Two of these keep the eye of a balancer rod centred in its clevis, one on each side, as the eye swings through about 175° on a 40 mm pin. From the clevis's middle plane, its boss faces, 56 mm in diameter, stand at ±24 mm, and the eye's bearing ends at ±19 mm; that bearing's inner ring measures about 49 mm outside, and the seal and outer ring beyond it must not be rubbed. Side forces are slight, the parts are slipped in loose before the pin, and at 300 robots a year the shop makes 600.

Without something in the two 5 mm gaps the eye could drift sideways and pull the rod askew. A plain ring in each is enough, in phosphor bronze because it may rub on iron or steel with little grease.

Each is 4.5 mm thick. That leaves 0.5 mm of play a side, so the pair goes in by hand and never clamps the eye, yet the rod can't wander far. The 40.3 mm bore slips over the pin.

The outside is 48 mm, and the 0.5 mm chamfer brings the contact face down to 47 mm. An outside of 50 mm would leave a 49 mm face, just the size of the bearing's inner ring, and that is too large: with 0.3 mm of play on the pin the ring can sit 0.15 mm off centre, and its face would then reach 0.15 mm past the inner ring and could rub the seal. The 47 mm face, as far off centre, stays some 0.8 mm inside the inner ring's edge. It is turned and parted from bar, then tumbled.

The model, in CadQuery:

```python
"""Eye spacer. Its face toward the eye's bearing lies at z = 0, 19 mm from the clevis's middle plane."""

import cadquery as cq

LEAD_IN = 0.5
CLEVIS_GAP = 48
PIN_D = 40
SPACER_D = 48  # less its chamfer, the face stays within the bearing's inner ring, about 49 mm outside
PIN_BEARING = (40, 68, 38)  # SL04 5008 PP: sealed, takes thrust both ways, and is greased through either ring

SPACER = (CLEVIS_GAP - PIN_BEARING[2]) / 2 - 0.5

result = (
    cq.Workplane("XY")
    .circle(SPACER_D / 2)
    .circle((PIN_D + 0.3) / 2)
    .extrude(SPACER)
    .faces("|Z")
    .edges()
    .chamfer(LEAD_IN)
)
```
